- Holds the right side of a small camera at a quadcopter's nose, and ties two plates together there.
- Datum: aircraft centre on the deck's upper face; x right, y forward, z up.
- Camera side face at x = 9.5 mm. Its pivot thread, M2 and 3.5 mm deep, is at y = 91, z = 12.5. A second M2 thread lies 5 mm below it when the camera is level.
- The view tilts from level to 40 degrees upward, with a stop at each end. The M2 x 6 screws have 3.8 mm heads, 2 mm high, and must clamp the setting.
- Deck holes for M3 at x = 14, y = 84 and 99.5. The top plate's underside is at z = 25, with its hole at x = 14, y = 89.5. Each M3 screw reaches 5 mm past its plate.
- Knocks from the front, outdoors.
- 12,000 a year.

Three M3 threads must fit in a narrow pillar and survive knocks, so the cheek is milled from 6061-T6 and anodised. The body is 6 mm thick, from x = 11 to 17, which leaves 1.5 mm of metal either side of each thread. The threads are 6 mm deep for 5 mm of screw.

Only a raised pad reaches in to x = 9.5 and touches the camera. Behind it a recess brings the screw heads' seat to x = 13. The screws clamp 3.5 mm of metal and enter the camera by 2.5 mm, and their heads end 2 mm below the outer face.

The pivot has a round hole. The second screw runs in a 2.2 mm wide slot of 5 mm radius, whose ends stop it at 0 and 40 degrees. The recess follows that path with 0.4 mm round the heads. The upper front is thinned to 3.5 mm.

CAD program (FreeCAD, mm):

```python
"""Right cheek."""

import math
import FreeCAD as App
import Part
from FreeCAD import Vector

CLEAR_HEIGHT = 25
M2_CLEAR = 2.2
CHEEK_X, CHEEK_Y = 14, 89.5
CHEEK_FEET = (84, 99.5)
CAMERA_WIDTH = 19  # standard micro camera, M2 in its sides
CAMERA_Y, CAMERA_HEIGHT = 91, CLEAR_HEIGHT / 2
CAMERA_LOCK, CAMERA_TILT = 5, 40  # the second screw runs in a curved slot
CHEEK_OUT, CHEEK_IN, CHEEK_RIB, CHEEK_SEAT = 17, 11, 13.5, 13
CHEEK_OUTLINE = [(80, 0, 1), (103.5, 0, 1), (103.5, 13, 3), (94, CLEAR_HEIGHT, 2), (85, CLEAR_HEIGHT, 1), (80, 16, 3)]  # side view
CHEEK_BOSS = [(87.5, 4.5, 2), (94.5, 4.5, 2), (94.5, 16, 2), (87.5, 16, 2)]
CHEEK_RELIEF = [(96.5, 10.5, 2.5), (110, 10.5, 2.5), (110, 31, 2.5), (93.5, 31, 2.5), (93.5, 19, 2.5), (96.5, 16, 2.5)]
CHEEK_HEAD_ROOM = 2.3  # radius round the M2 heads
CHEEK_THREAD, CHEEK_DRILL = 6, 8
UP, DOWN = Vector(0, 0, 1), Vector(0, 0, -1)


def rounded(corners):
    """A face through corners (y, z, radius)."""
    spots, arcs = [Vector(0, c[0], c[1]) for c in corners], []
    for k, corner in enumerate(corners):
        r, at = corner[2], spots[k]
        back, on = (spots[k - 1] - at).normalize(), (spots[(k + 1) % len(spots)] - at).normalize()
        half = back.getAngle(on) / 2
        arcs.append((at + back * (r / math.tan(half)), at + (back + on).normalize() * (r / math.sin(half) - r), at + on * (r / math.tan(half))))
    edges = []
    for before, arc in zip(arcs[-1:] + arcs, arcs):
        edges.append(Part.LineSegment(before[2], arc[0]).toShape())
        edges.append(Part.Arc(*arc).toShape())
    return Part.Face(Part.Wire(edges))


def polar(radius, angle):
    return Vector(0, radius * math.cos(math.radians(angle)), radius * math.sin(math.radians(angle)))


def lock_spot(tilt, radius=CAMERA_LOCK):
    """Where the camera's second screw stands at that tilt, above the deck."""
    return Vector(0, CAMERA_Y, CAMERA_HEIGHT) + polar(radius, tilt - 90)


def cheek_slot():
    """The curved slot, whose ends stop the second screw at level and at full tilt."""
    spare = math.degrees((M2_CLEAR - 2) / 2 / CAMERA_LOCK)
    start, middle, end = spare, CAMERA_TILT / 2, CAMERA_TILT - spare
    r = M2_CLEAR / 2
    outer, inner = CAMERA_LOCK + r, CAMERA_LOCK - r
    arcs = [
        Part.Arc(lock_spot(start, outer), lock_spot(middle, outer), lock_spot(end, outer)),
        Part.Arc(lock_spot(end, outer), lock_spot(end) + polar(r, end), lock_spot(end, inner)),
        Part.Arc(lock_spot(end, inner), lock_spot(middle, inner), lock_spot(start, inner)),
        Part.Arc(lock_spot(start, inner), lock_spot(start) - polar(r, start), lock_spot(start, outer)),
    ]
    return Part.Face(Part.Wire([arc.toShape() for arc in arcs]))


def cheek_recess():
    """Room for both screw heads."""
    pivot = Vector(0, CAMERA_Y, CAMERA_HEIGHT)
    path = Part.makePolygon([pivot, lock_spot(0), lock_spot(CAMERA_TILT / 2), lock_spot(CAMERA_TILT), pivot])
    return Part.Face(path).makeOffset2D(CHEEK_HEAD_ROOM)


def slab(face, x, length):
    """The face moved out to x and extruded along +x."""
    return face.translated(Vector(x, 0, 0)).extrude(Vector(length, 0, 0))


cheek = slab(rounded(CHEEK_OUTLINE), CHEEK_IN, CHEEK_OUT - CHEEK_IN)
cheek = cheek.fuse(slab(rounded(CHEEK_BOSS), CAMERA_WIDTH / 2, CHEEK_IN - CAMERA_WIDTH / 2)).removeSplitter()
cheek = cheek.cut(slab(rounded(CHEEK_RELIEF), 0, CHEEK_RIB))
cheek = cheek.cut(slab(cheek_recess(), CHEEK_SEAT, CHEEK_OUT))
cheek = cheek.cut(slab(cheek_slot(), 0, CHEEK_OUT + 1))
cheek = cheek.cut(Part.makeCylinder(M2_CLEAR / 2, CHEEK_OUT + 1, Vector(0, CAMERA_Y, CAMERA_HEIGHT), Vector(1, 0, 0)))

screws = [(Vector(CHEEK_X, CHEEK_Y, CLEAR_HEIGHT), DOWN)] + [(Vector(CHEEK_X, y, 0), UP) for y in CHEEK_FEET]
for spot, way in screws:
    cheek = cheek.cut(Part.makeCylinder(1.5, CHEEK_THREAD, spot, way))
    cheek = cheek.cut(Part.makeCylinder(1.25, CHEEK_DRILL, spot, way))

result = cheek.removeSplitter()
Part.show(result)
```
